Four of these carry a small battery-handling gantry inside a cabinet.

- Stands on a 3 mm floor with a 5.5 hole under the post's axis.
- Carries a 20 x 20 mm beam, whose underside must be 234 mm above the floor; the beam has a 5.5 hole on the same axis.
- The two rear posts are joined by a cross tie of 20 x 20 mm, centred 209 above the floor, with an M5 thread in its end.
- Load at the head: 95 N along the beam, from a gas spring and the gantry's drive together, and about 50 N up or down.
- The beams carry linear rails, so the four heads must be level with one another.
- The cabinet stands outdoors. Inside it is damp, and rainwater that drips from its drawer can wet the post's foot before it drains.
- 240 a year; one version for all four places is wanted.

Length and squareness matter more here than strength. I saw the post from 20 x 20 mm slotted profile in 6063: it matches the beam's width, and its core is ready to be tapped. All four are cut to 234 mm at one saw setting, which keeps the heads level.

Each end has an M5 thread 18 mm deep, so one screw from below holds the floor and one from above the beam. With no other bracing, 95 N x 0.234 m = 22 N m at the foot. Over the 10 mm from axis to edge, that pulls the screw with 2.2 kN, which an M5 bears.

A 5.5 mm hole crosses the post 209 mm up, for the screw into the tie. Only the rear posts need it, but I drill all four. That costs a few seconds, and no one can then fit the wrong post.

The part in CadQuery (millimetres):

```python
"""Post."""

import cadquery as cq

CLEAR = {2: 2.4, 3: 3.4, 4: 4.5, 5: 5.5, 8: 8.4}  # clearance holes
FLOOR_Z = 26
PROFILE = 20
PROFILE_CORE = 4.2
PROFILE_TAP = 18
PROFILE_SIDE = ((10, -9.3), (10, -3.1), (8.4, -3.1), (8.4, -5.5), (6.7, -5.5), (3.9, -2.7), (3.9, 2.7), (6.7, 5.5), (8.4, 5.5), (8.4, 3.1), (10, 3.1), (10, 9.3))
BEAM_TOP = 280
TIE_Z = 235
POST_L = BEAM_TOP - PROFILE - FLOOR_Z

PROFILE_OUTLINE = [(x * c - y * s, x * s + y * c) for c, s in ((1, 0), (0, 1), (-1, 0), (0, -1)) for x, y in PROFILE_SIDE]
POST_CROSS = [TIE_Z - FLOOR_Z]

bar = (
    cq.Workplane("XY")
    .polyline(PROFILE_OUTLINE)
    .close()
    .moveTo(0, 0)
    .circle(PROFILE_CORE / 2)
    .extrude(POST_L)
)

cross_holes = (
    cq.Workplane("YZ")
    .pushPoints([(0, z) for z in POST_CROSS])
    .circle(CLEAR[5] / 2)
    .extrude(PROFILE, both=True)
)
bottom_tap = cq.Workplane("XY").circle(5 / 2).extrude(PROFILE_TAP)
top_tap = cq.Workplane("XY", origin=(0, 0, POST_L)).circle(5 / 2).extrude(-PROFILE_TAP)

result = bar.cut(cross_holes).cut(bottom_tap).cut(top_tap)
```
